A 14 mm wire rope runs at up to 5 m/s through the hollow steel pivot of a swivelling pulley, along its axis. If the rope sways it must not rub on steel where it enters. Eight guides are needed a year.

From the pivot's end face, outward:
- The pivot's bore is 25 mm.
- A fixed bracket surrounds the end. At 5 mm its lip begins, 11 mm thick, with a 32 mm hole for the rope.
- The pivot turns against the bracket, by about 105° each way. The rope's pull can also shift it up to 0.5 mm toward the lip.

The guide must stay in place without screws, and must not hurt the rope. Contact is light and brief. The hall is dry.

The guide should wear instead of the rope, and slide without grease: acetal, turned from bar.

Its shank is 25.1 mm in diameter and 25 mm long, a press fit in the pivot. Should it loosen, a flange of 38 x 3 mm can't pass the bracket's 32 mm hole, and in normal use it stays at least 1.5 mm clear of the lip.

Above the flange a 30 mm nose passes through that hole with 1 mm of air all round. It is 15 mm high and so ends at least 2 mm outside the lip, which keeps the rope off the bracket as well.

The bore is 20 mm, leaving 3 mm round a centred rope. Over the nose it widens to 27 mm, so that a swaying rope meets a slope.

The part in CadQuery (millimetres):

```python
"""Rope bush. A bell mouth in the trunnion that the rope enters, so that it never touches steel; the bracket keeps it in"""

import cadquery as cq

TRUNNION_BORE = 25
BUSH_BORE, BUSH_SHANK, BUSH_FLANGE, BUSH_NOSE = 20, 25, (38, 3), (30, 18)

BUSH_SEAT = TRUNNION_BORE + 0.1  # a press fit
BUSH_TOP = [(BUSH_NOSE[0] / 2, BUSH_NOSE[1]), (BUSH_NOSE[0] / 2, BUSH_FLANGE[1]), (BUSH_FLANGE[0] / 2, BUSH_FLANGE[1])]
BUSH_FOOT = [(BUSH_FLANGE[0] / 2, 0), (BUSH_SEAT / 2, 0), (BUSH_SEAT / 2, 1.5 - BUSH_SHANK), (BUSH_SEAT / 2 - 0.5, -BUSH_SHANK)]
BUSH_MOUTH = [(BUSH_BORE / 2, 4), (BUSH_BORE / 2 + 3.5, BUSH_NOSE[1])]

result = (
    cq.Workplane("XZ")
    .polyline(BUSH_TOP + BUSH_FOOT + [(BUSH_BORE / 2, -BUSH_SHANK)] + BUSH_MOUTH)
    .close()
    .revolve(360, (0, 0, 0), (0, 1, 0))
)
```
